A laboratory pump's carriage is driven by a lead screw, but the user must be able to free it with one finger and slide it by hand. This part is both the drive nut and the release button.

- Screw: Acme 1/4-20, 6.35 mm over its crests, 4.8 mm at the root, greased, up to 38 rpm.
- Datum: the screw's axis, 6.3 mm behind the carriage's front face. A 10 mm reamed hole, 42 mm deep from that face, crosses it squarely.
- A 9 mm spring on the hole's floor pushes the part forward, with 40 N when 22.2 mm long.
- Two fixed round noses of 8.2 mm, on the screw's axis, reach into the hole from both sides to 3.2 mm from its middle. They are there to stop the part and keep it from turning.
- Thrust: 110 N running, 240 N in a stall.
- Release: 2 mm of travel, at most 50 N.
- 800 a year.

The spring pushes forward, so the thread must be on the far side of the screw: pressing the button then lifts it off. The body is a 9.97 mm plunger with an 11 mm head, whose underside stands 2 mm off the carriage and ends the travel. Its tail ends 13.5 mm behind the axis, where the spring has its 22.2 mm.

The cross hole is threaded, then a window clears all but 120 degrees. The thread overlaps the screw by 0.6 mm, so 2 mm frees it fully. Pressed in, the screw has 0.4 mm of air in the window.

A recess on each side takes a nose. It is 10.4 mm long, for the travel, and its rear end is the stop. Five teeth remain between the recesses. They bear on about 19 mm², so 110 N makes 6 MPa, which is low for greased phosphor bronze.

The blank is turned, bored and threaded across, and only then milled, since a tool can't start a thread in a third of a hole.

The model, in CadQuery:

```python
"""Half nut. The release button. The lead screw lies along z; only the far side of the cross hole is threaded."""

import math
import cadquery as cq

ROD_Y = 22.2
PUSHER_T = 16
PUSHER_W = 57
NUT_BORE = 10
NUT_TAIL = 13.5
NUT_TRAVEL = 2
NUT_RELIEF = 7.2
NUT_WRAP, NUT_RELIEF_R = 120, 1.5               # the thread spans this angle; corners of the window in front of it
GUIDE_SEAT = 2.9
GUIDE_NOSE = (8.2, 1.9)
GUIDE_GAP = 0.1
GUIDE_X = PUSHER_T / 2 - GUIDE_SEAT - GUIDE_NOSE[1]              # from the pusher's middle to each nose
BUTTON_D, BUTTON_T = 11, 3.5
LEAD, THREAD_ANGLE = 1.27, 29
NUT_THREAD = (6.6, 5.1, 0.42)                   # root and crest diameters; width of the groove's root


def span(x0, x1, y0, y1):
    """Middle, length and width of a rectangle between these limits."""
    return ((x0 + x1) / 2, (y0 + y1) / 2), x1 - x0, y1 - y0


def half_groove(thread, height):
    """Half the width of a thread's groove at that height over its root."""
    _, _, flat = thread
    return flat / 2 + height * math.tan(math.radians(THREAD_ANGLE / 2))


def thread_groove(thread):
    """One right-hand turn of the thread's groove; it starts on +x at z = 0."""
    root, crest, _ = thread
    depth, way = abs(crest - root) / 2, math.copysign(1, crest - root)
    side = [(root / 2 + way * h, half_groove(thread, h)) for h in (0, depth + 0.02)]
    section = [*((r, -w) for r, w in side), *((r, w) for r, w in side[::-1])]
    helix = cq.Wire.makeHelix(LEAD, LEAD, root / 2)
    return cq.Workplane("XZ").polyline(section).close().sweep(helix, isFrenet=True, clean=False)


NUT_NOSE = PUSHER_W / 2 - ROD_Y + NUT_TRAVEL        # from the screw's axis to the underside of the button
NUT_RECESS = (GUIDE_NOSE[0] / 2, GUIDE_NOSE[0] + NUT_TRAVEL + 2 * GUIDE_GAP, GUIDE_NOSE[0] + GUIDE_GAP, GUIDE_X - GUIDE_GAP)   # rear end, length, width, floor
NUT_WINDOW = (-NUT_TRAVEL - NUT_RELIEF / 2, NUT_THREAD[1] / 2 * math.cos(math.radians(NUT_WRAP / 2)), -NUT_RELIEF / 2, NUT_RELIEF / 2)


def nut_recess(side):
    """Room for a guide's nose over the button's travel; its rear end is the nut's seat."""
    rear, length, width, floor = NUT_RECESS
    return (
        cq.Workplane("XY", origin=(rear - length / 2, 0, side * floor))
        .slot2D(length, width)
        .extrude(side * NUT_BORE)
    )


nut = (
    cq.Workplane(cq.Plane(origin=(NUT_TAIL, 0, 0), xDir=(0, 1, 0), normal=(-1, 0, 0)))
    .circle((NUT_BORE - 0.03) / 2)
    .extrude(NUT_TAIL + NUT_NOSE)
    .faces("<X")
    .workplane()
    .circle(BUTTON_D / 2)
    .extrude(BUTTON_T)
    .faces("<X or >X")
    .edges()
    .chamfer(0.5)
)
nut = nut.cut(cq.Workplane("XY").circle(NUT_THREAD[1] / 2).extrude(NUT_BORE, both=True))

groove = thread_groove(NUT_THREAD)
for start in (-5, -4):
    for k in range(start, 4, 2):
        nut = nut.cut(groove.translate((0, 0, (k + 0.5) * LEAD)), clean=False)

# the screw turns free here when the button is in
at, length, width = span(*NUT_WINDOW)
window = (
    cq.Workplane("XY")
    .box(length, width, 2 * NUT_BORE)
    .edges("|Z")
    .fillet(NUT_RELIEF_R)
    .translate((*at, 0))
)
nut = nut.cut(window)

for side in (-1, 1):
    nut = nut.cut(nut_recess(side))

result = nut
```
